At the lower end of a robot's arm tube a wrist has to be attached so that it can be taken off again and comes back true. Datum: the tube's axis and its lower end; y toward the rear, z up; mm.

- Tube: stock aluminium, 60 × 60, wall 4, inside size not exact. M6 button screws pass through its left and rear walls at z 12 and 34.
- The wrist's two side plates have inner faces 70 apart, at x ±35. Each takes M6 screws at y −76, −40 and −4, z −15.
- An air cylinder's eye swings below, its top at z −36.
- Load: up to 80 N·m in either direction and 480 N along the tube, reversing at every cycle.
- Oily air, three shifts.
- One per robot, 300 a year.

The awkward point is the stock tube: a close plug would fit some and not others. I make the spigot 51 mm square for a nominal 52 mm opening and place it off centre, so that its left and rear faces are the ones that seat. The screws in those two walls draw it against them, and the clearance stays on the other sides.

The spigot is 45 mm long with 4 mm corners. Taking 80 N·m on two screws 22 mm apart gives 3.6 kN each, without counting the shoulder under the tube's end.

Below it is a body of 70 × 120 × 30 mm. It fits between the side plates and reaches 90 mm forward of the tube's axis to take their front screws. Its underside stays 6 mm above the cylinder's eye. Both are milled from one 6061 block, because a joint between them would carry the whole wrist.

The part in build123d (millimetres):

```python
"""Wrist head."""

from typing import NamedTuple
from build123d import *

LEFT = (-1, 0, 0)
BACK = (0, 1, 0)
HANGING = (Align.CENTER, Align.CENTER, Align.MAX)
PITCH = {3: 0.5, 4: 0.7, 5: 0.8, 6: 1, 8: 1.25, 10: 1.5, 16: 2}
CORE = {3: 2.5, 4: 3.3, 5: 4.2, 6: 5, 8: 6.8, 10: 8.5, 16: 14}
LEAD_IN = 0.5


class Screws(NamedTuple):
    """One screwed joint: thread, screw length, clamped length, and the seat of each head."""
    size: int
    length: float
    grip: float
    seats: list
    button: bool = False
    locked: bool = False
    hexagon: bool = False

    @property
    def name(self):
        return f"{'Hexagon screw' if self.hexagon else 'Button screw' if self.button else 'Cap screw'} M{self.size}x{self.length}{', thread lock' * self.locked}"

    @property
    def standard(self):
        return f"{'ISO4017' if self.hexagon else 'ISO7380' if self.button else 'ISO4762'} M{self.size}x{self.length}"


class Guide(NamedTuple):
    """A profile rail and its ball block, to catalogue sizes."""
    width: float
    height: float
    waist: float
    pitch: float
    hole: float
    head: float
    sink: float
    top: float
    gap: float
    block_w: float
    block_l: float
    steel_l: float
    along: float
    across: float
    thread: int
    deep: float


def facing(point, way, x_dir=None):
    return Plane(point, x_dir=x_dir, z_dir=way).location


def both(middle, offset):
    return (middle - offset, middle + offset)


def row(middle, pitch, count):
    return [middle + pitch * (k - (count - 1) / 2) for k in range(count)]


GUIDE_20 = Guide(20, 17.5, 14.6, 60, 6, 9.5, 8.5, 30, 4.6, 44, 77.5, 50.5, 36, 32, 5, 6)
FRAME_X = 30
ARM_Y = -325
ARM = Pos(FRAME_X, ARM_Y, 0)  # the arm's place in the robot; the tube's axis lies INNER_Y behind it
STAGE_D = 80
INNER_W, INNER_WALL, INNER_Z = 60, 4, (488, 1372)
INNER_Y = STAGE_D / 2 + GUIDE_20.top + INNER_W / 2
INNER_AT = ARM * Pos(0, INNER_Y, INNER_Z[0])
WRIST_W, WRIST_HEAD_Y, WRIST_HEAD_T = 70, (10, 130), 30
SPIGOT_L, SPIGOT_PLAY = 45, 1  # it enters any stock tube, and its screws draw it against the left and the rear wall
WRIST_HEAD_AT = ARM * Pos(0, INNER_Y, INNER_Z[0])
SPIGOT_SCREWS = Screws(6, 16, INNER_WALL, [INNER_AT * facing(Vector(way) * INNER_W / 2 + (0, 0, z), way) for way in (LEFT, BACK) for z in (12, 34)], True, True)
CHEEK_SCREWS = Screws(6, 20, 5, [ARM * facing((side * (WRIST_W / 2 + 5), y, INNER_Z[0] - WRIST_HEAD_T / 2), (side, 0, 0)) for side in (-1, 1) for y in row(60, 36, 3)])
CUT = Mode.SUBTRACT


def outline(*corners):
    """A polygon; a third number rounds that corner."""
    with BuildSketch() as face:
        Polygon(*[corner[:2] for corner in corners], align=None)
        for u, v, *radius in corners:
            if any(radius):
                fillet(face.vertices().sort_by_distance((u, v))[0], radius[0])
    return face.sketch


def oblong(u, v, radius=0):
    """A rectangle between two pairs of coordinates."""
    return outline((u[0], v[0], radius), (u[1], v[0], radius), (u[1], v[1], radius), (u[0], v[1], radius))


def prism(face, axis, span, mode=Mode.ADD):
    """Extrudes a sketch between two coordinates: drawn in (y, z) for axis X, in (x, z) for Y, in (x, y) for Z."""
    plane = {"X": Plane.YZ.offset(min(span)), "Y": Plane.XZ.offset(-max(span)), "Z": Plane.XY.offset(min(span))}[axis]
    extrude(plane * face, amount=max(span) - min(span), dir=plane.z_dir, mode=mode)


def block(x, y, z, mode=Mode.ADD):
    with Locations((min(x), min(y), min(z))):
        Box(max(x) - min(x), max(y) - min(y), max(z) - min(z), align=Align.MIN, mode=mode)


def within(at, joint):
    """The seats of a joint, as the piece that stands at this place sees them."""
    return [at.inverse() * seat for seat in joint.seats]


def bore(seats, d, start, end):
    """Round holes from start to end below each seat."""
    with Locations(*[seat * Pos(0, 0, -start) for seat in seats]):
        Cylinder(d / 2, end - start, align=HANGING, mode=CUT)


def tap(at, *joints, through=0):
    """Tapped holes: two pitches of thread and two of tap drill past the screw's tip, or through a wall so thick."""
    for joint in joints:
        depth = joint.grip + through + 0.5 if through else joint.length + 2 * PITCH[joint.size]
        bore(within(at, joint), joint.size, joint.grip - 0.5, depth)
        if not through:
            bore(within(at, joint), CORE[joint.size], depth, depth + 2 * PITCH[joint.size])


wall = INNER_W / 2 - INNER_WALL
with BuildPart() as head:
    block(both(0, WRIST_W / 2), [y - INNER_Y for y in WRIST_HEAD_Y], (-WRIST_HEAD_T, 0))
    prism(oblong((-wall, wall - SPIGOT_PLAY), (SPIGOT_PLAY - wall, wall), 4), "Z", (0, SPIGOT_L))
    chamfer(head.faces().sort_by(Axis.Z)[-1].edges(), LEAD_IN)
    tap(WRIST_HEAD_AT, SPIGOT_SCREWS, CHEEK_SCREWS)

result = head.part
```
